One shaft carries a motor's rotor and a cutter at 12,000 rpm. Positions are mm behind the cutter's shoulder.
- Cutter: 16 h6 seat, 12 long, ahead of the shoulder; two opposite keys 5 x 5 x 8; central M8 screw. A 21 mm spanner reaches in between 3.5 and 14.
- Dust ring: bore 25, from 23 to 30.5, on a 22 x 1.5 O-ring, kept by a DIN 471 circlip.
- Front bearings: bore 30, from 44 to 70, with an M30 x 1.5 nut ahead. A fixed 36.6 bore surrounds the shaft from 71 to 76.
- Rotor core: bore 18, from 97 to 157. Its end rings, bore 25, reach 9.5 further.
- Rear bearing: bore 15, from 185 to 194, then an M15 x 1 nut, 8 wide.
- Fan bush: bore 10, from 203 to 223.5, flats 8.6 across from 211.5, M5 screw.
- Load: 150 N sideways at 4.7 ahead, 100 N backwards, 2.1 Nm.
- 1,500 a year.

Bending is mild. The rear bearing takes 150 × 61.7 / 132.5 = 70 N, which gives 70 × 92.5 / 573 = 11 MPa at the front of the 18 mm rotor seat. The neighbours' bores therefore set the diameters, which step down from a 36 mm collar behind the front bearings, so the bearings, nuts and rotor core slide on from one end or the other.

42CrMo4 is turned, milled and ground. The tool end is nitrided, because cutters slide on and off it. Each keyway is 3 deep and leaves only 1 mm over the M8 thread, so keyways and thread are kept soft.

The spanner flats are 10.5 long on a 23.5 collar. An undercut at the shoulder lets the cutter lie flat. Reliefs beside the front and rear bearing seats give the grinding wheel and the threads room to run out. The rotor seat is 18.03, a 0.03 press. The 24 mm part ahead of it stops the core and meets the collar in a 2 mm radius.

The model, in build123d:

```python
"""Shaft. z runs back along the axis, with the cutter's shoulder at z = -64: a position behind the shoulder is z + 64."""

from build123d import *

EDGE = 0.5
SPIGOT_L = 6
FLINGER_Z = -41
FLINGER_END = -33.5
ORING_Z = -37.5
ORING_GROOVE = (22.6, ORING_Z - 1, 2)  # diameter, start, width: 20% squeeze
FRONT_D = 30
FRONT_B = 13
REAR_D = 15
REAR_B = 9
FRONT_Z, REAR_Z = SPIGOT_L - 2 * FRONT_B, 121
REAR_END = REAR_Z + REAR_B
REAR_CORNER = 0.3
K5 = 0.005
PRESS = 0.03
TIP_Z, SEAT_D, SHOULDER_Z, COLLAR_D, LAND_Z, LAND_D = -76, 16, -64, 23.5, -50, 25  # tool seat 16 h6
KEY_B, KEY_L, KEY_Z, KEY_DEEP = 5, 8, -68.7, 3  # section and depth to DIN 6885 A
KEYWAY_B, KEYWAY_R = KEY_B - 0.015, 0.2  # N9
FLATS, FLATS_L = 21, 10.5  # spanner 21, ISO 691; they run up to the land
TIP_CENTRE, MOUTH_D, MOUTH_DEEP = 10, 8.4, 2.8  # a centre of 60 degrees, ahead of the thread's counterbore
SEAT_RELIEF = (15.5, SHOULDER_Z - 1.5, 1.5)  # an undercut, so that the cutter lies on the shoulder
TOOL_DEEP = 20  # M8
GROOVE = (23.9, FLINGER_Z - 1.3, 1.3)
THREAD_EDGE, SHOULDER_R, STOP_R, TAIL_CENTRE = 1, 0.5, 2, 6
THRUST_D, THRUST_END, STOP_D, ROTOR_BORE, NECK_D = 36, 12, 24, 18, 17.5
FRONT_RELIEF, REAR_RELIEF = (27.7, FRONT_Z - 2.5, 3), (13.4, REAR_END - 0.5, 2)  # diameter, start, width
TAIL_D, TAIL_Z, TAIL_FLATS, FAN_Z, TAIL_END, TAIL_DEEP = 10, 139, 8.5, 147, 159, 11  # M5
CORE_Z = 33
CORE_L = 60
CORE_END = CORE_Z + CORE_L
UP = (Align.CENTER, Align.CENTER, Align.MIN)
CUT, FLIP = Mode.SUBTRACT, Rot(X=180)


def steps(z, *rows, mode=Mode.ADD):
    """A stepped round from z on: each row is a diameter and where it ends."""
    for d, end in rows:
        with Locations((0, 0, z)):
            Cylinder(d / 2, end - z, align=UP, mode=mode)
        z = end


def rims(piece, *places):
    """The round edges about the axis at each (diameter, z)."""
    return [e for e in piece.edges().filter_by(GeomType.CIRCLE) for d, z in places
            if abs(2 * e.radius - d) < 0.1 and (e.arc_center - Vector(0, 0, z)).length < 0.1]


with BuildPart() as shaft:
    steps(TIP_Z, (SEAT_D, SHOULDER_Z), (COLLAR_D, LAND_Z), (LAND_D, FLINGER_END), (FRONT_D, SPIGOT_L),
          (THRUST_D, THRUST_END), (STOP_D, CORE_Z), (ROTOR_BORE + PRESS, CORE_END),
          (NECK_D, REAR_Z), (REAR_D + K5, REAR_END), (REAR_D, TAIL_Z), (TAIL_D, TAIL_END))
    for d, z, width in (SEAT_RELIEF, GROOVE, ORING_GROOVE, FRONT_RELIEF, REAR_RELIEF):
        with BuildSketch(Plane.XZ), Locations((d / 2, z)):
            Rectangle(3, width, align=Align.MIN)
        revolve(axis=Axis.Z, mode=CUT)
    chamfer(rims(shaft, (FRONT_D, FLINGER_END), (REAR_D, TAIL_Z)), THREAD_EDGE)
    chamfer(rims(shaft, (SEAT_D, TIP_Z), (COLLAR_D, SHOULDER_Z), (LAND_D, LAND_Z), (TAIL_D, TAIL_END)), EDGE)
    chamfer(rims(shaft, (ROTOR_BORE, CORE_END)), EDGE / 2)
    fillet(rims(shaft, (FRONT_D, SPIGOT_L)), SHOULDER_R)
    fillet(rims(shaft, (REAR_D, REAR_Z)), REAR_CORNER)
    fillet(rims(shaft, (STOP_D, THRUST_END)), STOP_R)
    for side in (1, -1):
        with BuildSketch(Plane((0, side * SEAT_D / 2, KEY_Z), x_dir=(0, 0, 1), z_dir=(0, side, 0))):
            SlotOverall(KEY_L, KEYWAY_B)
        extrude(amount=-KEY_DEEP, mode=CUT)
        fillet(shaft.edges(Select.LAST).group_by(Axis((0, 0, 0), (0, side, 0)))[0], KEYWAY_R)
    for across, z, length in ((FLATS, LAND_Z - FLATS_L, FLATS_L), (TAIL_FLATS, FAN_Z, TAIL_END - FAN_Z)):
        with Locations((0, 0, z)), PolarLocations(across / 2, 2, 90):
            Box(3, COLLAR_D, length, align=(Align.MIN, Align.CENTER, Align.MIN), mode=CUT)
    steps(TIP_Z, (MOUTH_D, TIP_Z + MOUTH_DEEP), mode=CUT)
    with Locations(Pos(Z=TIP_Z) * FLIP):
        CounterSinkHole(4, TIP_CENTRE / 2, TOOL_DEEP, 60)
    with Locations((0, 0, TAIL_END)):
        CounterSinkHole(2.5, TAIL_CENTRE / 2, TAIL_DEEP, 60)

result = shaft.part
```
